- Holds a distance sensor level, lengthwise and square inside a sheet-metal hood on a moving print head. Datum: middle of the hood roof's underside; x across, z down, mm.
- Hood: 40 wide inside, with 1.6 inside radii at the roof. The surface that closes it below is at z 29.5. The roof has 3.4 holes at x ±15 for M3 screws from outside.
- Sensor: threaded barrel M18 × 1, held by two nuts, 24 across flats and 4 thick, one on each face of this part. The nuts need room all round.
- Sensor and nuts weigh 70 g and are shaken at up to 53 m/s², about 4 N.
- 600 a year.

With only 4 N to hold, this part is about fit. The nuts measure 27.7 mm across their corners and the hood is 29.5 mm high, so the barrel has to sit at mid-height, 14.7 mm below the roof.

I cut a small plate from 6.35 mm 6061, 39 mm wide and 29.2 mm high. It lies flat against the roof, clears the hood's sides by 0.5 mm and stops 0.3 mm above the surface below. Its upper corners have 1.6 mm radii to sit inside the bends.

The bore is a plain 18.5 mm, since the two nuts clamp the barrel and also let it be set forward or back. Two M3 threads, 7.5 mm deep in the top edge at ±15 mm, take the roof's screws. They pass the bore with over 4 mm of metal between, and 6.35 mm is thick enough for them.

Laser cutting gives outline and bore in one go, a jig serves for the threads, and anodising finishes it.

The model, in CadQuery:

```python
"""Sensor block. The origin is on the barrel's axis, in one face of the plate: x runs across the hood, y up to the roof's underside at SENSOR_DROP, z along the barrel."""

import math
import cadquery as cq

SHEET = 1.52
THIN_PLATE = 6.35
PITCH = {3: 0.5, 4: 0.7, 5: 0.8, 6: 1, 8: 1.25}  # ISO metric coarse
TAP_DRILL = {3: 2.5, 4: 3.3, 5: 4.2, 6: 5, 8: 6.8}
HOOD_W = 43
HOOD_H = 31
SENSOR_D = 18
SENSOR_SCREW_Y = 15
BOTH = (-1, 1)


def drill_point(d):
    return d / 2 / math.tan(math.radians(59))


def tapped(d, depth):
    """A blind thread down -y from the origin, with the tap drill three pitches deeper."""
    core, floor = TAP_DRILL[d], depth + 3 * PITCH[d]
    return (
        cq.Workplane("XY")
        .polyline([(0, 0), (d / 2, 0), (d / 2, -depth), (core / 2, -depth), (core / 2, -floor), (0, -floor - drill_point(core))])
        .close()
        .revolve(360, (0, 0), (0, 1))
    )


SENSOR_DROP = (HOOD_H - SHEET) / 2  # the barrel's axis under the hood's roof

half = HOOD_W / 2 - SHEET - 0.5
block = (
    cq.Workplane("XY", origin=(0, 0.3 - SENSOR_DROP, 0))
    .box(2 * half, 2 * SENSOR_DROP - 0.3, THIN_PLATE, centered=(True, False, False))
    .edges("|Z").edges("<Y").fillet(2)
    .edges("|Z").edges(">Y").fillet(1.6)
    .faces(">Z").workplane(origin=(0, 0, 0))
    .hole(SENSOR_D + 0.5)
)
for s in BOTH:
    block = block.cut(tapped(3, 7.5).translate((s * SENSOR_SCREW_Y, SENSOR_DROP, THIN_PLATE / 2)))

result = block
```
